A gas spring helps a robot's shoulder lift its arm. It pulls on a pin that turns with the arm; design the piece that carries the pin.

Datum: the shoulder axis and the arm's machined end face. That face has eight M12 threads on a 342 mm circle, round an opening of about 304 mm. The pin stands 150 mm from the axis, midway between two threads. It has a 40 mm spigot 5 mm long, a 70 mm collar, and an M24 bolt through its middle. The spring's eye is 80 mm across, and its near side is 22 mm above your outer face.

The pull is 28 kN in any direction in the plane of turning, centred 43 mm above the collar's seat. A cable bracket also needs two M8 threads, 105 and 135 mm from the axis, 56° anticlockwise from the pin as seen from outside. One a year.

The pin lies at the rim of the opening, so the carrier must bridge it. A full disc, 376 mm across and 30 mm thick, does that and bolts to all eight threads.

The pull gives up to 28 × 0.15 = 4.2 kN m of torque, or 25 kN at the bolt circle, besides the 28 kN itself. Eight M12 of class 12.9 hold this by friction. Their heads are 12 mm high and pass under the eye.

The pin's seat takes two loads separately. A 40 mm bore, 5.5 mm deep, takes the shear. A flat face 72 mm across, milled 1 mm deep, takes the tilting moment of 28 kN × 43 mm = 1.2 kN m. This face stays bare, because paint would creep and loosen the M24. The disc's back and the spots under the M12 heads stay bare too, for the same reason.

S355 plate is flame cut, drilled in a jig, then milled at the seat.

The part in FreeCAD (millimetres):

```python
"""Crank disc."""

import math
import FreeCAD as App
import Part
from FreeCAD import Vector

CLEAR = {3: 3.4, 4: 4.5, 5: 5.5, 6: 6.6, 8: 9, 10: 11, 12: 13.5, 16: 17.5, 20: 22, 24: 25}
EDGE_BREAK = 0.3  # both edges of the disc's rim are dressed with a hand beveller, as no barrel takes the disc
CRANK_R = 150
CRANK_ANGLE = -56
CRANK_D = 376
CRANK_T = 30
CRANK_PCD = 342
PIN_SPIGOT = 40
PIN_SPIGOT_L = 5
PIN_COLLAR = 70
PIN_FACE = 1
CABLE_ARM_SCREWS = [(105, 0), (135, 0)]


def bolt_circle(pcd, count, first=0.5):
    """Points on a circle; the first lies that share of a step from x."""
    turns = [2 * math.pi * (k + first) / count for k in range(count)]
    return [(pcd / 2 * math.cos(t), pcd / 2 * math.sin(t)) for t in turns]


def drill(shape, z, points, d, depth):
    """Holes that go down from height z."""
    return shape.cut([Part.makeCylinder(d / 2, depth, Vector(x, y, z - depth)) for x, y in points])


def tap(shape, thickness, points, size):
    """Tapped through holes."""
    return drill(shape, thickness, points, size, thickness)


def break_edges(plate, thickness):
    """Chamfers outline and openings on both faces of a plate that lies on z = 0."""
    edges = [e for e in plate.Edges if min(abs(e.CenterOfMass.z), abs(e.CenterOfMass.z - thickness)) < 1e-3]
    return plate.makeChamfer(EDGE_BREAK, edges)


CRANK_AT = (CRANK_R * math.cos(math.radians(CRANK_ANGLE)), CRANK_R * math.sin(math.radians(CRANK_ANGLE)))
PIN_RECESS = PIN_SPIGOT_L + 0.5
CRANK_SCREWS = bolt_circle(CRANK_PCD, 8, CRANK_ANGLE / 45 + 0.5)  # the pin stands between two of them


def pin_seat(shape, at, thickness):
    shape = drill(shape, thickness, [at], PIN_COLLAR + 2, PIN_FACE)
    shape = drill(shape, thickness - PIN_FACE, [at], PIN_SPIGOT, PIN_RECESS)
    return tap(shape, thickness, [at], 24)


disc = Part.makeCylinder(CRANK_D / 2, CRANK_T)
disc = break_edges(disc, CRANK_T)
disc = drill(disc, CRANK_T, CRANK_SCREWS, CLEAR[12], CRANK_T)
disc = pin_seat(disc, CRANK_AT, CRANK_T)
disc = tap(disc, CRANK_T, CABLE_ARM_SCREWS, 8)

result = disc
Part.show(result)
```
